A moulded HDPE spray tank with a 2 mm wall needs a threaded outlet at its lowest point.

- The tank has a 22 mm hole in the middle of a level flat, 32 mm across.
- A plastic shut-off cock screws in from below. It has a G1/4 thread 7 mm long, and seals on a face under its hexagon, which is 16 mm across flats.
- The joint to the tank must stay tight for good, against crop chemicals and about 200 mm of liquid, three times that in a hard landing.
- The cock is tightened with a spanner and worked by hand, so the boss must not turn in the tank.
- The tank should drain through it.
- 300 a year.

A joint that never leaks or turns is best made without a seal, so the boss is of HDPE like the tank and is spin-welded to it. That calls for a round part, and at 300 a year turning from bar is simpler than a mould.

A spigot 21.7 mm across and 1.5 mm long centres it in the hole and ends flush with the tank's inner face, so that no rim holds liquid back. At the hole's own 22 mm it would have no play to spin in. The weld melts away about 0.5 mm, so a spigot as long as the 2 mm wall would end up standing that far above the tank's floor. The flange is 30 mm across, just inside the 32 mm flat. Its weld face, from the hole's 22 mm out to 30 mm, has 327 mm² and is left sharp-cornered at the spigot to seat fully.

The flange is 8 mm high. With the spigot that gives 9.5 mm of G1/4 thread for a 7 mm stud, so the cock's seal reaches the face before its thread runs out. The flange leaves 8.4 mm of plastic around the thread to take the spanner's torque.

The model, in CadQuery:

```python
"""Outlet boss, drawn upside down: z = 0 is the weld face, and +z points down, away from the tank."""

import cadquery as cq

G14 = (13.16, 1.337)
TANK_T = 2
OUTLET_HOLE = 22
OUTLET_BOSS = 8
SPIN_PLAY, WELD_MELT = 0.3, 0.5  # the spigot's play in the hole, on the diameter; the height that the weld melts away
EDGE = 0.5

boss = (
    cq.Workplane("XY")
    .circle(30 / 2)
    .extrude(OUTLET_BOSS)
    .faces(">Z")
    .edges()
    .chamfer(EDGE)
)

# the spigot that sits in the tank's hole
boss = (
    boss.faces("<Z")
    .workplane()
    .circle((OUTLET_HOLE - SPIN_PLAY) / 2)
    .extrude(TANK_T - WELD_MELT)
    .faces("<Z")
    .edges()
    .chamfer(EDGE)
)

result = boss.faces("<Z").workplane().hole(G14[0])
```
